- Passes torque from a motor's shaft to a pump rotor that has its own bearings. It must not pass side load, as the two axes never quite agree.
- Datum: the floor of the rotor's pocket, on the axis.
- The pocket is a round-ended slot, 22 x 10.3 mm and 13.5 mm high, closed above by a disc.
- The motor's 5 mm shaft comes up through the floor and ends at 6.0 mm. It has a flat, 2 mm from the axis.
- A hex key reaches in through a hole in the rotor's hub, square to the flat, 3.3 mm above the floor and along the slot.
- Torque 0.2 N m at most, 60 rpm, always the same way.
- Damp air; 100 a year.

The dog is the block of an Oldham coupling, fast on the shaft. On it lies a slider, a piece of its own, loose in the slot. At 10 mm wide the slider has 0.15 mm on each side, and at 12 mm long its corners can move 1.2 mm before they meet the slot's round ends, so it still fits when the axes are a little apart. That alone wouldn't keep side load off the motor. The play in slot and groove lets the block turn about 2 degrees before it drives, which doesn't matter in one direction.

If the axes agreed, a dog in one piece would drive on two edges 12 mm apart: 0.2 / 0.012 = 17 N on each. With an error across the slot one edge touches first and can take it all: 0.2 / 0.006 = 33 N, and the motor's shaft bears as much side load, which the brief forbids. So the slider can move both ways: along the slot, and across it on a tongue 4 mm wide and 1.8 mm deep, in a groove 4.1 mm wide and 2 mm deep across the block's top. It shifts until both its edges bear, with 17 N on each. The tongue bears on the groove's two ends, 9 mm apart: 0.2 / 0.009 = 22 N on each.

Each pair of forces balances, and only friction reaches the shaft. At a coefficient of 0.2, high for greased acetal, that is 2 x 17 x 0.2 = 7 N along the slot and 2 x 22 x 0.2 = 9 N across it, or 11 N together. No sliding coupling is quite free of it, and a NEMA 17 motor like this one commonly takes over 20 N there.

The block is 12 x 9 mm and 8 mm high, and the slider on it 12 x 10 x 5 mm. With the block set 0.3 mm off the floor, the slider has 0.2 mm under the disc, too little for its tongue to lift out. The shaft ends 0.3 mm below the groove. The block has 0.65 mm on each side in the slot; its turn takes 0.2 mm of that, and 0.4 mm is left for the axes' error.

An M3 set screw 3 mm above the block's lower end lines up with the key's hole. A screw 4 mm long bears on the flat and ends flush.

303 flat bar, 12 x 10 mm, won't rust. For the block it is sawn to length, milled to 9 mm wide, grooved, reamed 5.02 mm and cross-tapped. The slider is asked of the rotor's designer: 12 x 10 x 5 mm, with the tongue under it across the full 10 mm, milled from acetal, as 303 can gall on 303. It is greased and laid on the block before the disc closes the pocket. Without it the block's own corners would drive, and load the shaft sideways again.

The part in OpenSCAD (millimetres):

```openscad
// Drive dog, the block of an Oldham coupling. Fast on the motor's shaft;
// through a separate slider, loose in the rotor's pocket, it passes torque,
// and no side load but friction. Origin: on the axis, in the lower end,
// 0.3 mm above the pocket's floor.

$fn = 96;
eps = 0.01;

motor_shaft = 5;
dog = [12, 9, 8];
groove_w = 4.1;  // for the slider's tongue, 4 wide and 1.8 deep
groove_depth = 2;
dog_screw_z = 3;

long = dog[0];
wide = dog[1];
high = dog[2];

// Fitting bore with a lead-in at its lower end.
module seat(d, depth, lead = 0.4) {
    translate([0, 0, -eps])
        cylinder(d = d, h = depth + 2 * eps);
    translate([0, 0, -eps])
        cylinder(r1 = d / 2 + lead + eps, r2 = d / 2, h = lead + eps);
}

difference() {
    translate([-long / 2, -wide / 2, 0])
        cube(dog);

    seat(motor_shaft + 0.02, high, 0.3);

    translate([0, 0, dog_screw_z])
        rotate([0, 90, 0])
            cylinder(d = 3, h = long / 2 + eps);

    // groove, square to the rotor's slot
    translate([-groove_w / 2, -wide / 2 - eps, high - groove_depth])
        cube([groove_w, wide + 2 * eps, groove_depth + eps]);
}
```
